- Steers a drone in yaw from the rear of its left fin.
- Datum: the hinge line on the fin's inboard face, at the rudder's lower end.
- Fin: ends 0.25 mm ahead of the hinge line, square to its middle plane. It is 11 mm thick there, and its faces close toward the rear at 5° each.
- Room along the hinge: 300 mm.
- Swing: 25° each way, on a fabric strip along the inboard face.
- Horn: a 3 mm plate centred 243.5 mm above the datum. Its tab enters from the inboard face, 11 to 39 mm behind the hinge, 7 mm deep in front and 2.6 mm at the rear.
- Chord behind the hinge: 56 mm, from the yaw control needed.
- Air load: 6.4 N at 25 m/s.
- Light, since it hangs far aft; rain.
- 40 a year.

With 6.4 N spread over it, the rudder needs little strength. Solid cedar is light, about 35 g here, and one bevelled section can be sawn by the length and painted.

The section is 10 mm thick near the front and 1.3 mm at the trailing edge, in line with the fin's faces. The front is bevelled at 31°. When the rudder swings 25° toward the fin, the 5° slope of the hinged face adds to it, and 1° is left before wood meets fin.

The rudder is 297 mm long on the hinge. Its top end is raked by 10°, so the trailing edge is 10 mm shorter.

A slot 3.2 mm wide takes the horn with 0.1 mm of glue on each side. Its floor slopes with the outboard face and leaves 1.5 mm of wood, so the horn is held deeply without breaking through.

The model, in CadQuery:

```python
"""Left rudder.

X runs up the hinge line, from 224 mm above the datum; Y runs forward along the inboard face, Z outboard from it.
"""

import math
import cadquery as cq

BOND = 0.15  # glue line
EDGE = 1.3  # thickness of every trailing edge
TAIL_SLOPE = 5
RUDDER_FOOT, RUDDER_HEAD, RUDDER_RAKE, RUDDER_SERVO = 36, 333, 10, 260
FLAP, HINGE_GAP = 56, 0.25  # skin and surface each end so far from the hinge line
AILERON_DEPTH = 15
RUDDER_RANGE = (-25, 25)
ARM_X = 18
ARM_T = 3
HORN_TAB, HORN_DEPTH = (11, 39), (7, 2.6)  # front and rear end of its tab, behind the hinge


def tan(degrees):
    return math.tan(math.radians(degrees))


def flap_section(depth, closing):
    """Y, Z corners of a surface whose nose is bevelled for its swing."""
    return [(-HINGE_GAP, 0), (-HINGE_GAP - depth * tan(closing + 1), depth), (-FLAP, EDGE), (-FLAP, 0)]


TAIL_FLAP_SECTION = flap_section(10, TAIL_SLOPE - RUDDER_RANGE[0])
RUDDER_ENDS = (RUDDER_SERVO - RUDDER_HEAD, RUDDER_SERVO - RUDDER_FOOT)  # upper and lower end, counted downward from the origin; X runs up here, so the next line turns them round
LEFT_RUDDER = (TAIL_FLAP_SECTION, (-RUDDER_ENDS[1], -RUDDER_ENDS[0]), RUDDER_RAKE)
HORN_SLOT = (HORN_TAB[1] - HORN_TAB[0] + 2, ARM_T + 0.2)  # between its centres, and across


def horn_slot_floor(section):
    """It lies parallel to the face opposite the hinge, and just clears the rear of the horn's tab."""
    back = (cq.Vector(0, *section[1]) - cq.Vector(0, *section[2])).normalized()
    rear = cq.Vector(ARM_X + ARM_T / 2, -HORN_TAB[1], HORN_DEPTH[1] + BOND)
    return cq.Plane(rear + back * (HORN_SLOT[0] / 2 - 1.2), cq.Vector(1, 0, 0), cq.Vector(1, 0, 0).cross(back))


def flap(section, ends, rake):
    """A length of the section with its upper end raked, slotted for its horn."""
    surface = (
        cq.Workplane("YZ", origin=(ends[0], 0, 0))
        .polyline(section)
        .close()
        .extrude(ends[1] - ends[0])
    )
    beyond = (
        cq.Workplane("XY")
        .polyline([
            (ends[1], 0),
            (ends[1] - 2 * FLAP * tan(rake), -2 * FLAP),
            (ends[1] + FLAP, -2 * FLAP),
            (ends[1] + FLAP, 0),
        ])
        .close()
        .extrude(FLAP, both=True)
    )
    slot = (
        cq.Workplane(horn_slot_floor(section))
        .slot2D(HORN_SLOT[0] + HORN_SLOT[1], HORN_SLOT[1], 90)
        .extrude(-AILERON_DEPTH)
    )
    return surface.cut(beyond).cut(slot)


result = flap(*LEFT_RUDDER)
```
